An operator guides a manipulator by this hand grip for hours, often in gloves, pushing, pulling and twisting with about 50 N.

The grip stands on a flat face of a metal handle, 26 mm wide over its 1 mm chamfers and 32 mm high. From that face:
- an M6 cap screw, 90 mm long, holds it on the axis;
- a steel tube round the screw, 8 mm outside and 79 mm long, takes the clamping force, with an 11 mm washer on its end;
- a 3 mm pin stands 6 mm out, 9 mm above the axis;
- the grip lock's release plate hangs over the first 5 mm of the grip, 17.2 mm above the axis, and the thumb presses it down to let go.

No metal may touch the palm. It is wiped with disinfectant. Only 80 are needed a year, and the shape may change after users have tried it.

At 80 a year, with changes likely, a mould doesn't pay. The grip is printed in PA12 powder, which makes a free hand shape at no extra cost. Raw, its surface is rough and porous and doesn't wipe clean, so each print is vapour-smoothed, which closes its skin.

It is 106 mm long, for a gloved palm. Ten oval sections shape it: 30 x 38 mm near the handle, 26 x 27 mm at the waist and 31 x 32 mm toward the end, so the hand neither slides off nor loses its direction. The foot is 25 x 30 mm and stays within the handle's outline. Under the lock's plate, the section 8 mm out is only 32 mm high, which leaves the plate about 1.7 mm to move. At 35 mm high, the grip would reach about 16.8 mm above the axis and leave only 0.4 mm, little more than a print's error of 0.3 mm.

An 8.3 mm bore takes the steel tube over its 79 mm. Just past the tube's end it widens to 11.6 mm, for the washer and screw head, which end up almost 20 mm below the grip's tip. The tube carries the screw's force, so the plastic doesn't creep loose.

The step under the washer lies at 79.4 mm. At 79 mm, just the tube's length, a print 0.3 mm short would slide to and fro by as much. The foot is rubbed down, by 0.6 mm at most, until the step stands 0.1 mm past the tube and the washer nips it; the rubbed face is hidden against the handle.

Left open, the hole over the screw head would be out of any wipe's reach, so a push-in rubber plug closes it. Its soft ribs, 12.2 mm across, hold in a hole printed anywhere from 11.3 to 11.9 mm, and its thin head, 15 mm across, covers the flat end of the tip and can be prised off to reach the screw. The plug is a piece of its own, 10 mm long under its head, and is asked of the handle's designer, one for each grip.

A 3.2 mm hole, 7 mm deep, goes over the pin and stops the grip from turning.

The model, in CadQuery:

```python
"""Grip, printed in PA12 powder and vapour-smoothed. Rows: along the grip, its width, its height and how far its middle is lifted."""

import cadquery as cq

GRIP_LONG = 106
SLEEVE_IN_GRIP, GRIP_PIN = (6.4, 8, 79), 9  # bore, outside, length

# The second row is kept low, so that the lock's plate can move over it
rows = [(0, 25, 30, 0), (8, 28, 32, 0), (20, 30, 38, -1), (34, 28, 32, 0), (48, 26, 27, 1), (64, 28, 29, 1), (80, 31, 32, 0.5), (93, 30, 31, 0), (102, 24, 25, 0), (GRIP_LONG, 15, 15, 0)]
sections = [
    cq.Workplane("XY", origin=(0, lift, along)).ellipse(wide / 2, high / 2).val()
    for along, wide, high, lift in rows
]
grip = cq.Workplane(obj=cq.Solid.makeLoft(sections))

_, d, long = SLEEVE_IN_GRIP
step = long + 0.4  # under the washer; the foot is rubbed down until 0.1 of this is left
grip = grip.cut(cq.Workplane("XY").circle(d / 2 + 0.15).extrude(step))
grip = grip.cut(cq.Workplane("XY", origin=(0, 0, step)).circle(5.8).extrude(GRIP_LONG - step))  # a rubber plug closes the wide end
grip = grip.cut(cq.Workplane("XY", origin=(0, GRIP_PIN, 0)).circle(3.2 / 2).extrude(7))

result = grip
```
